Two printed halves of a waist brace need joining behind the wearer's back, and this part does it. Each half offers a flat seat, 32 mm wide and 96 mm high, starting 5 mm from the middle, with two M4 screws 15 mm from the middle and 76 mm apart in height, under 9 mm washers. Each half must be able to move out by up to 20 mm and be clamped anywhere on the way. Leg drives on the two halves push in opposite directions at each stride and twist the joint by up to 30 N m about the line from left to right. Ten are needed a year, for indoor use next to sweat.

Twist decides this part. A flat plate is enough, because both seats lie in one plane, and it can be laser-cut without tooling.

In 6061-T6 aluminium, 96 mm high and 4.76 mm thick, it turns by about 1.3° under 30 N m when the halves are fully let out, with 61 mm free between the washers. Nylon of the same size is some forty times softer and would turn by some 50°. Shear stress beside the slots is 3 x 30,000 / (87 x 4.76²) = 46 MPa.

Four level slots, 4.5 mm wide with 20 mm of travel, let each half move out while the screws stay 76 mm apart. The plate is 90 mm wide, which leaves 7.75 mm of metal beyond each slot, at its end as well as above or below it. The corners are rounded to 10 mm. Tumbling takes off the laser's edge. The plate is left bare, since 6061 resists occasional sweat well.

CAD program (build123d, mm):

```python
"""Rear bridge."""

from build123d import *

BRIDGE_W = 90
BRIDGE_H = 96
BRIDGE_T = 4.76
BRIDGE_BOLTS = (30, 76)
BRIDGE_SLOT = 20
CUT = Mode.SUBTRACT


def bridge_face():
    with BuildSketch() as face:
        RectangleRounded(BRIDGE_W, BRIDGE_H, 10)
        with GridLocations(BRIDGE_BOLTS[0] + BRIDGE_SLOT, BRIDGE_BOLTS[1], 2, 2):
            SlotCenterToCenter(BRIDGE_SLOT, 4.5, mode=CUT)
    return face.sketch


with BuildPart() as bridge:
    extrude(bridge_face(), BRIDGE_T)

result = bridge.part
```
